A robot's hollow cast column is open at its foot, where cables and a belt drive can be reached. This piece closes the opening before the robot is bolted to a floor plate.

- The foot has a round recess, 170 mm across and 5 mm deep, in its underside.
- The opening inside the recess lies within a 139 mm circle.
- The recess floor has four M4 threads on a 147 mm circle, the first 22.5° from the column's side axis and the rest at 90° steps. Their button heads are 2.2 mm high.
- Nothing may stand below the foot's mounting face.
- It carries no load but its own weight, in dry indoor air.
- It comes off for work on the cables.
- 600 a year.

The piece only has to span the opening and stay inside the recess, so a flat disc will do. The height decides its thickness: 5 mm of recess less a 2.2 mm screw head leaves 2.8 mm. I take 2 mm sheet, which keeps the heads 0.8 mm above the mounting face.

At 166 mm across, the disc has 2 mm of play all round in the recess and overlaps the edge of the opening by at least 13 mm. The four holes are 4.5 mm, which takes up the scatter of the drilled threads, and 7 mm of metal remains outside them.

I laser it from galvanised steel. The zinc is already on the sheet, so the disc needs no coating afterwards, and a flat outline with four holes needs no tool of its own.

CAD program (CadQuery, mm):

```python
"""Bottom cover. Its underside is drawn at z = 0; in place it lies 3 mm above the foot's mounting face, from which the recess and the threads are measured."""

import cadquery as cq

CLEAR = {3: 3.4, 4: 4.5, 5: 5.5, 6: 6.6}
BOTTOM_COVER_D, BOTTOM_COVER = 166, 2

cover = (
    cq.Workplane("XY")
    .circle(BOTTOM_COVER_D / 2)
    .polarArray(147 / 2, 0.25 * 360 / 4, 360, 4)
    .circle(CLEAR[4] / 2)
    .extrude(BOTTOM_COVER)
)

result = cover
```
